Drivers must see at a glance whether our outdoor car charger is charging. Please design the piece that closes the light slit in its front cover and glows evenly when lit from behind.

Datum: centre of the slit on the cover's outer face, y up along that face.

- **Cover:** dark polycarbonate, 2.5 mm thick, flat round the slit. The slit is 2 mm wide and 60 mm tall with round ends. It is cut 7° off square, so at the inner face it sits 0.3 mm higher.
- **Light source:** a clear bar, 3 x 60 mm, ends 4 mm behind the outer face, level with the housing round it.
- **Touch boss:** 13 mm across, centred at y = +40, standing almost against the cover's inner face.

The front must be flush and keep rain out, from -30 to +40 °C. It carries only stray touches. We can't mould two colours in one shot, so it is a separate piece. We need 100,000 a year.

The slit has to glow evenly and stay shut against rain, with only 1.5 mm between the cover and the housing behind it.

I chose white, translucent polycarbonate, injection moulded. It scatters the light from the bar, and it can be welded to the cover, which is polycarbonate too.

A tongue 2.5 mm high fills the cover's thickness and ends flush. At 1.9 mm wide it has 0.05 mm a side, so the slit itself centres it for welding. Its length is 59.2 mm, 0.4 mm short at each end. The slanted slit takes 0.3 mm of that at the lower end, so a full-length tongue would jam.

Behind it, a flange of 8 x 66 mm laps the cover by about 3 mm all round. That is the land for a continuous weld, which seals the slit. At 1.1 mm thick it clears the light bar by 0.4 mm, and its upper end stops at least 0.5 mm short of the touch boss.

The mould parts and is gated at the flange, so the gate mark is hidden behind the cover.

The part in OpenSCAD (millimetres):

```openscad
// Light window.

$fn = 96;

WALL = 2.5;
SLIT_L = 60;
SLIT_W = 2;
eps = 0.01;

module slot(w, length) {
    hull()
        for (y = [-1, 1])
            translate([0, y * (length - w) / 2])
                circle(d = w);
}

// Extrudes the 2D child from one height up to another.
module pad(start, end) {
    translate([0, 0, start])
        linear_extrude(height = end - start)
            children();
}

union() {
    pad(-WALL - 1.1, -WALL) slot(8, SLIT_L + 6);  // weld flange
    pad(-WALL - eps, 0) slot(SLIT_W - 0.1, SLIT_L - 0.8);
}
```
